A vacuum chamber's door hinges are set from behind its front plate, only 4.5 mm thick there. This part backs it up and holds the setting screws. Datum: the plate's rear face, midway between the two fork screws; sizes in mm.

- Fork screws: M6 x 20, 6.5 either side, tightened to 5 N m. The fork's threads start 5.5 in front of the datum and are 9 long.
- Jack screws: M8, 20 either side, screwed forward through this part onto the fork.
- Plate screws: M5, from the front, 12.5 either side and 8 further from the tube; they reach 11.5 behind the plate.
- Room: raw tube 13.5 away, below the upper hinge and above the lower; plate edge 27.5 away opposite; rib 32 inward.
- Misuse: 1.1 kN, level, on the hinge pin, 35.5 outward and 21.8 forward.
- 200 a year, at 5 to 80 °C.

The plate would give an M8 jack screw only 4.5/1.25 = 3.6 turns of thread. A block 12 mm thick gives it 9.6.

The M6 screws are 20 mm long and must fill 9 mm of thread in the fork. I sink their heads 6.5 mm, which leaves 5.5 mm of block beneath them. On the block's surface they would reach only 2.5 mm into the fork.

Each screw pulls with about 5,000/(0.2 x 6) = 4,170 N, 13.5 mm from its jack. The block, weakest at the counterbores, sees at most 4,170 x 13.5/((25 - 11) x 12²/6) = 168 MPa; 6061-T6 yields at 240. Misuse is to be tested.

At 56 x 25 mm it stays 4 mm clear of tube and rib. Its holes are symmetrical left and right, so it also fits the lower hinge, turned half round. It is sawn from flat bar, then drilled, counterbored and tapped in one set-up.

The part in build123d (millimetres):

```python
"""Hinge backing. Origin: middle of its front face, 3 further from the tube than the datum; y points away from the tube, z to the rear."""

from build123d import *

CLEAR = {4: 4.5, 5: 5.5, 6: 6.6, 8: 9}
COUNTERBORE = {5: (9.5, 5), 6: (11, 6.5), 8: (15, 8.5)}
CORNER_Z = 337.5
BACKING_Y, BACKING_Z, BACKING_L, BACKING_H, BACKING_T = 197, 340.5, 56, 25, 12  # 4 clear of the raw tube
FORK_SCREWS, JACKS, ANCHORS = [(BACKING_Y + pitch / 2, BACKING_Y - pitch / 2) for pitch in (13, 40, 25)]
ANCHOR_Z = 345.5
JACK_D = 8
UP = (Align.CENTER, Align.CENTER, Align.MIN)


def on_top(points, z):
    return Locations(*[Pos(x, y, z) for x, y in points])


def sunk_hole(d, depth=None):
    CounterBoreHole(CLEAR[d] / 2, COUNTERBORE[d][0] / 2, depth or COUNTERBORE[d][1])


def on_backing(ys, z):
    return [(y - BACKING_Y, z - BACKING_Z) for y in ys]


with BuildPart() as backing:
    Box(BACKING_L, BACKING_H, BACKING_T, align=UP)
    with on_top(on_backing(FORK_SCREWS, CORNER_Z), BACKING_T):
        sunk_hole(6)
    with Locations(*on_backing(JACKS, CORNER_Z)):
        Hole(JACK_D / 2)
    with Locations(*on_backing(ANCHORS, ANCHOR_Z)):
        Hole(5 / 2)

result = backing.part
```
